- This weight keeps a small desk robot from tipping when its neck reaches out.
- The rest weighs 0.81 kg and puts 48 kg·mm of moment about the base axis; the base tips about an edge 72 mm from that axis. At least 0.45 N m must be left in hand.
- Datum: base axis, heights from the top of the plastic floor.
- Floor: 2.5 mm thick, with a collar 120.8 mm inside and 3 mm high. Screws come up through it: M3, radius 48, at 60°, 180° and 310°.
- A servo hangs overhead, 45.2 × 24.7 mm, long side along X, its middle at X = 12.4. It comes down to 7 mm, its plug to 4.5 mm. A 2.4 mm lead leaves the plug near the floor and rises at X = 28, Y = −27.
- A circuit board's screw heads hang at 10.7 mm.
- Dry room. 50 a year.

The margin sets the mass: (0.81 + m) × 9.81 × 0.072 − 0.47 ≥ 0.45 gives m of about 0.5 kg. Steel does that in a thin plate under the board; aluminium at the same thickness would weigh a third.

I cut a 120 mm disc from 7.94 mm plate, which leaves about 2.8 mm to the screw heads above. The servo comes lower than the plate's top, so the plate has an opening 49.2 × 28.7 mm, 2 mm clear all round. An 8 mm slot running out of it lets the lead pass and rise. What is left, about 9,760 mm², weighs 608 g.

The outline is laser-cut. Three holes are tapped M3 right through, so the plate needs no nuts. The screws' uneven angles let it go in one way only, which matters because the opening is off centre. Zinc plating keeps rust away.

The part in build123d (millimetres):

```python
"""Ballast."""

import math
from build123d import *

BALLAST_R, BALLAST_T = 60, 7.94
BALLAST_SCREW_R, BALLAST_SCREW_ANGLES = 48, (60, 180, 310)  # uneven, so that it goes in one way only
SERVO_L = 45.2
SERVO_W = 24.7
SERVO_NOSE = 10.2
SERVO_MID = SERVO_L / 2 - SERVO_NOSE


def polar(radius, angle):
    return radius * math.cos(math.radians(angle)), radius * math.sin(math.radians(angle))


BALLAST_SCREWS = [polar(BALLAST_SCREW_R, angle) for angle in BALLAST_SCREW_ANGLES]


def ballast_outline():
    """A disc with room round the yaw servo and a way out for its lead."""
    with BuildSketch() as outline:
        Circle(BALLAST_R)
        with Locations((SERVO_MID, 0)):
            RectangleRounded(SERVO_L + 4, SERVO_W + 4, 4, mode=Mode.SUBTRACT)
        with Locations((28, -16)):
            SlotOverall(32, 8, rotation=90, mode=Mode.SUBTRACT)
    return outline.sketch


with BuildPart() as ballast:
    extrude(ballast_outline(), amount=BALLAST_T)
    with Locations(*BALLAST_SCREWS):
        Hole(1.5)  # tapped M3

result = ballast.part
```
